Pressing this part with one finger unlatches a printer's lid. It swings on a 4 mm stud standing out from the left side plate; the stud's collar ends 1 mm off the plate and its clip sits 11.9 mm off. Measured from the stud's axis, a latch tang behind the plate (1.8 to 3.0 mm in from its outer face) has its front face 0.55 mm rearward, reaching up to 6.8 mm below the axis. It must be pushed 4 mm rearward against up to 17 N, through a slot 11 mm long and 5.4 mm high centred 10.3 mm below the axis. A tab 8.8 mm below, 20.5 to 42.5 mm forward and reaching 12.7 mm out, can serve as a stop. The cover's opening spans 7 to 28 mm forward and 0.7 to 16.7 mm out from the plate, about 6 mm above the axis. The finger force should stay under 15 N, but thumps reach 100 N. Yearly need: 50,000.

A finger pushes down and the tang must go back, so the part is a bell crank. A 4 mm nose sits 10.4 mm from the axis, almost straight below it, and 22.5 degrees of turn move it 4 mm rearward. The finger presses about 18 mm forward of the axis, and 19 mm once the paddle is down. There 17 N at the nose needs about 9 N, plus friction. At the paddle's rear edge, 11 mm forward by then, it takes over 15 N, so the limit holds only for a finger nearer the middle.

I choose acetal because it slides well on the steel stud and tang, and it moulds in one shot. The paddle is a hollow cap with 2 mm walls, 15 mm wide, joined by a 2 mm web to the hub. Its front is an arc about the stud, so the gap to the cover stays the same as it turns. The foot of that front wall lands on the tab, which takes most of a hard thump off the stud.

The hub is 10.5 mm long, with 0.2 mm of play at collar and clip. Four small grooves across the paddle give grip.

The part in CadQuery (millimetres):

```python
"""Release knob. A bell crank on a stud: a finger presses the paddle down, and the nose pushes the lock arm's tang back. x runs forward and y up, with the stud's axis at KNOB; z = 0 is its face toward the chassis, 1.2 mm off the side plate."""

from math import asin, cos, degrees, radians, sin, tan
import cadquery as cq


def polar(centre, r, angle):
    return centre[0] + r * cos(radians(angle)), centre[1] + r * sin(radians(angle))


DRAFT = 0.6
CHASSIS_T = 1.5
STEEL = 1.2
CHASSIS_X = 47.3
OUTSIDE_X = CHASSIS_X + CHASSIS_T
ROD_D = 4
WEB_Z = 125.4
WEB_TOP = WEB_Z + STEEL
FACE = 4
GEAR_X = OUTSIDE_X + 1.5
CLIP_X = GEAR_X + FACE + 0.2
WHEEL_X = CLIP_X + 3
STUD_COLLAR = 1
STUD_GROOVE = WHEEL_X + 3.2 - OUTSIDE_X
LOCK_X = 45.8
KNOB, KNOB_X, KNOB_W, KNOB_R, KNOB_WALL, PRESS = (137.5, 133.3), -OUTSIDE_X - STUD_COLLAR - 0.2, 15, 27.5, 2, 22.5
PADDLE, PADDLE_FALL, NOSE_R, NOSE_ANGLE, NOSE_D = (146, 141.6), 5, 10.4, -82, 4
NOSE = polar(KNOB, NOSE_R, NOSE_ANGLE)
BLADE_T = 1
RISE = 0.6
BLADE_Z = WEB_TOP + BLADE_T - RISE
DECK_Z = BLADE_Z - 2.5


def block(x, y, z, draft=DRAFT):
    """A block between two x, two y and two z; it narrows from the first z to the second."""
    return (
        cq.Workplane("XY", origin=(0, 0, z[0]))
        .moveTo(sum(x) / 2, sum(y) / 2)
        .rect(abs(x[1] - x[0]), abs(y[1] - y[0]))
        .extrude(z[1] - z[0], taper=draft)
    )


def post(spot, d, z, draft=DRAFT):
    """A round post or pin, d across at the first z, narrowing to the second."""
    return (
        cq.Workplane("XY", origin=(0, 0, z[0]))
        .moveTo(*spot)
        .circle(d / 2)
        .extrude(z[1] - z[0], taper=draft)
    )


def about(middle, size):
    return middle - size / 2, middle + size / 2


heel = polar(KNOB, KNOB_R, PRESS + degrees(asin((DECK_Z - KNOB[1]) / KNOB_R)))  # it lands on the chassis' tab
hub, (rear, top) = STUD_COLLAR + 0.4 - STUD_GROOVE, PADDLE


def paddle_end(inset):
    """The paddle's round end about the stud: its low, middle and high points."""
    r, fall = KNOB_R - inset, radians(PADDLE_FALL)
    height = (rear + inset - KNOB[0]) * sin(fall) + (top - inset - KNOB[1]) * cos(fall)
    low = degrees(asin((heel[1] - KNOB[1]) / r))
    high = degrees(asin(height / r)) - PADDLE_FALL
    return [polar(KNOB, r, angle) for angle in (low, (low + high) / 2, high)]


low, middle, high = paddle_end(0)
outline = cq.Workplane("XY").moveTo(*low).threePointArc(middle, high)
for k in reversed(range(4)):  # grip
    along = 7 + 2.5 * k
    outline = outline.lineTo(*polar(PADDLE, along + 0.5, -PADDLE_FALL)).threePointArc(
        polar(polar(PADDLE, along, -PADDLE_FALL), 0.5, -PADDLE_FALL - 90),
        polar(PADDLE, along - 0.5, -PADDLE_FALL),
    )
low, middle, high = paddle_end(KNOB_WALL)
outline = (
    outline.lineTo(rear, top)
    .lineTo(rear, heel[1])
    .lineTo(rear + KNOB_WALL, heel[1])
    .lineTo(rear + KNOB_WALL, top - KNOB_WALL)
    .lineTo(*high)
    .threePointArc(middle, low)
    .close()
    .val()
)
far = outline.offset2D(-KNOB_W * tan(radians(DRAFT)), "intersection")[0]
paddle = cq.Workplane(obj=cq.Solid.makeLoft([outline, far.moved(cq.Location((0, 0, -KNOB_W)))]))

web = (
    cq.Workplane("XY")
    .polyline([
        polar(KNOB, ROD_D, 180),
        polar(NOSE, NOSE_D / 2, 180),
        polar(NOSE, NOSE_D / 2, -45),
        (rear + 4, heel[1] - 4),
        (heel[0] - 1, heel[1]),
        (heel[0] - 2, top - 3),
        (rear + 1, top - 1),
        (rear + 1, heel[1] + 1),
        polar(KNOB, ROD_D, 60),
    ])
    .close()
    .extrude(-KNOB_WALL)
)

knob = (
    paddle.union(web)
    .union(post(KNOB, 2 * ROD_D + 0.2, (0, hub)))
    .union(block((KNOB[0], rear + 1.5), about(heel[1], KNOB_WALL), (0, hub)))
    .union(post(NOSE, NOSE_D + 0.08, (-KNOB_WALL, -KNOB_X - LOCK_X + 0.6), 0.5))
    .cut(post(KNOB, ROD_D + 0.35, (0, hub), 0.5))
)

result = knob
```
